Dirt that a pool robot has sucked into its canister must not fall back out when the pump stops or the canister is lifted. Water enters upward at 16 m³/h through a slot 212 mm wide; measured from a row of three 3.2 mm pegs (in the middle and 80 mm to each side), the slot lies 9.6 to 26.7 mm ahead. The canister's floor presses down on whatever lies from 5 mm ahead of the pegs rearward, and leaves the space above the slot open. Room round the slot ends 110.5 mm to each side, 29.7 mm ahead and 5.5 mm behind the pegs. Chlorinated water with sand and leaves; 20,000 a year.

I use a non-return flap that hinges by bending, since a pin would jam with sand. It is die cut from 1 mm EPDM, 220 × 34.2 mm, with three 3.4 mm holes that drop over the pegs.

The floor holds its rear edge, and 24 mm are free to rise. Through 3,600 mm² the flow runs at about 1.2 m/s, which pushes with some 2.7 N. For a sheet this thin that is far more than it takes to bend it, so it folds up out of the way and leaves pass.

When the flow stops, the rubber's own spring lays it back on the slot's edge, and water and dirt above press it down. It laps 2.5 mm at the front and 4 mm at each side. The corners have 3 mm radii.

CAD program (build123d, mm):

```python
"""Inlet flap. The front is toward -y, the row of pegs lies at y = 45 with the middle one at x = 0, and the underside is at z = 0."""

import math
from build123d import *

FLAP_X, FLAP_Y, FLAP_T, FLAP_PEGS, FLAP_PEG_Y, FLAP_HOLE_D = 110, (15.8, 50), 1, (-80, 0, 80), 45, 3.4
Z = Vector(0, 0, 1)


def box_plan(x0, x1, y0, y1, r=0):
    return [(x0, y0, r), (x1, y0, r), (x1, y1, r), (x0, y1, r)]


def outline(corners, inset=0, z=0):
    """A closed outline through corners (u, v, radius), drawn in by inset."""
    spots = [Vector(c[0], c[1], z) for c in corners]
    hand = math.copysign(1, sum(a.cross(b).Z for a, b in zip(spots, spots[1:] + spots[:1])))
    turns = []
    for k, corner in enumerate(corners):
        a, b = (spots[k] - spots[k - 1]).normalized(), (spots[(k + 1) % len(spots)] - spots[k]).normalized()
        bend = math.atan2(a.cross(b).Z, a.dot(b))
        tip = spots[k] + Z.cross(a + b) * (hand * inset / (1 + a.dot(b)))
        if len(corner) > 2 and corner[2] and abs(bend) > 1e-6:
            r = max(corner[2] - inset * math.copysign(1, hand * bend), 0.3)
            run = r * math.tan(abs(bend) / 2)
            turns.append((tip - a * run, tip + (b - a).normalized() * (r / math.cos(bend / 2) - r), tip + b * run))
        else:
            turns.append((tip,))
    edges = []
    for turn, following in zip(turns, turns[1:] + turns[:1]):
        edges += [Edge.make_three_point_arc(*turn)] if len(turn) > 1 else []
        edges.append(Edge.make_line(turn[-1], following[0]))
    return Wire(edges)


def prism(corners, z0, z1, inset=0, end_inset=None, plane=Plane.XY):
    """An outline extruded from z0 to z1 on a plane, drafted if the two insets differ."""
    if end_inset is None:
        return Solid.extrude(plane * Face(outline(corners, inset, z0)), plane.z_dir * (z1 - z0))
    return Solid.make_loft([plane * outline(corners, inset, z0), plane * outline(corners, end_inset, z1)], ruled=True)


FLAP = box_plan(-FLAP_X, FLAP_X, *FLAP_Y, 3)
FLAP_HOLES = [(x, FLAP_PEG_Y) for x in FLAP_PEGS]
corners = FLAP
t = FLAP_T
holes = FLAP_HOLES
d = FLAP_HOLE_D

with BuildPart() as sheet:
    add(prism(corners, 0, t))
    if holes:
        with Locations(*[(x, y, t) for x, y in holes]):
            Hole(d / 2)

result = sheet.part
```
